The lifting head of a panel loader is built on two slotted aluminium profiles. Their open ends need closing: wood dust gets in, the cut edges are sharp, and slot nuts could slide out.

The profile measures 40 x 80 mm with 3 mm corners. On its long centreline it has two screw channels, 20 mm above and below the middle, each tapped M8 to a depth of 22 mm. The cap carries no load, but the head moves at up to 1.6 m/s and stops often, so it must not rattle loose. It can be seen from the operator's side. We use 240 a year.

A flat plate with the profile's own outline covers the hollow chambers and the ends of the slots at once. It is 40 x 80 mm with 3 mm corners, so no edge stands proud of the profile.

I laser-cut it from 4 mm S235. Plastic caps for 40 x 80 profiles are sold ready-made, but they are only pressed in, and can work loose on a head that keeps starting and stopping. Two M8 screws into the existing channels hold the plate flat. They go in with medium threadlocker, as screws that clamp only 4 mm of painted plate soon lose their tension and could shake loose. Their 9 mm holes are 40 mm apart and leave enough play to line the edges up by hand.

An M8 x 20 screw passes 4 mm of plate and enters the channel by 16 mm, which leaves 6 mm before the thread ends. The plate is the same both ways round, so it fits either end of the profile. It is painted, as it can be seen.

CAD program (CadQuery, mm):

```python
"""Head profile cap."""

import cadquery as cq

CLEAR = {3: 3.4, 4: 4.5, 5: 5.5, 6: 6.6, 8: 9, 10: 11, 12: 13.5, 16: 17.5}  # ISO 273, medium
PROFILE_W = 40
PROFILE_H = 80
CAP_T = 4
PROFILE_R = 3

width = PROFILE_W
height = PROFILE_H
screws = PROFILE_W

cap = (
    cq.Workplane("XY")
    .rect(width, height)
    .extrude(CAP_T)
    .edges("|Z")
    .fillet(PROFILE_R)
    .faces(">Z")
    .workplane(origin=(0, 0, CAP_T))
    .pushPoints([(0, -screws / 2), (0, screws / 2)])
    .hole(CLEAR[8])
)

result = cap
```
